Four arc magnets are glued round a motor's rotor, and we want something round them that holds them, or their splinters, if the glue lets go. A loose piece would jam the motor and the mower's wheel with it.

The magnets make a ring 17.4 mm across and 24 mm long, with 0.5 mm chamfers at the ends. Each weighs 3.6 g, with its centre of mass about 7.2 mm from the axis. North and south alternate. The rotor turns at 4,500 rpm in a stator bore of 19 mm, and every tenth of a millimetre taken from that gap costs room to run. Inside the motor it is dry and warm. 10,000 a year.

At 4,500 rpm each magnet pulls outward with 0.0036 × 471² × 0.0072 = 6 N. Spread round a thin tube that is under 1 MPa of hoop stress, so strength doesn't set the wall; handling does. I use 0.2 mm.

The tube is stainless 304, because a magnetic steel would short the flux from pole to pole. It is cut from drawn tube to the magnets' 24 mm and tumbled, with no other work.

The bore is 17.6 mm. That leaves 0.2 mm on the diameter for glue and for the scatter of four bonded magnets, and their chamfered ends lead it on. The outside is then 18 mm, which leaves an air gap of 0.5 mm to the stator.

The part in build123d (millimetres):

```python
"""Rotor sleeve."""

import math
from build123d import *

LAMINATIONS = 48
LAMINATION_T = 0.5
STACK_L = LAMINATIONS * LAMINATION_T
SLEEVE_D = 18
SLEEVE_T = 0.2


def chamfered(corners):
    """Corners (diameter, z), or (diameter, z, chamfer), as plain points."""
    points = []
    for k, (d, z, *size) in enumerate(corners):
        for other in (corners[k - 1], corners[(k + 1) % len(corners)]) if size else ():
            share = size[0] / math.hypot((other[0] - d) / 2, other[1] - z)
            points.append((d + (other[0] - d) * share, z + (other[1] - z) * share))
        if not size:
            points.append((d, z))
    return points


def half_section(*corners):
    with BuildSketch(Plane.XZ) as section:
        with BuildLine():
            Polyline([(d / 2, z) for d, z in chamfered(corners)], close=True)
        make_face()
    return section.sketch


def ring_section(bore, outside, start, end, chamfer=None):
    size = (chamfer,) if chamfer else ()
    return half_section((bore, start, *size), (outside, start, *size), (outside, end, *size), (bore, end, *size))


with BuildPart() as sleeve:
    revolve(ring_section(SLEEVE_D - 2 * SLEEVE_T, SLEEVE_D, 0, STACK_L), Axis.Z)

result = sleeve.part
```
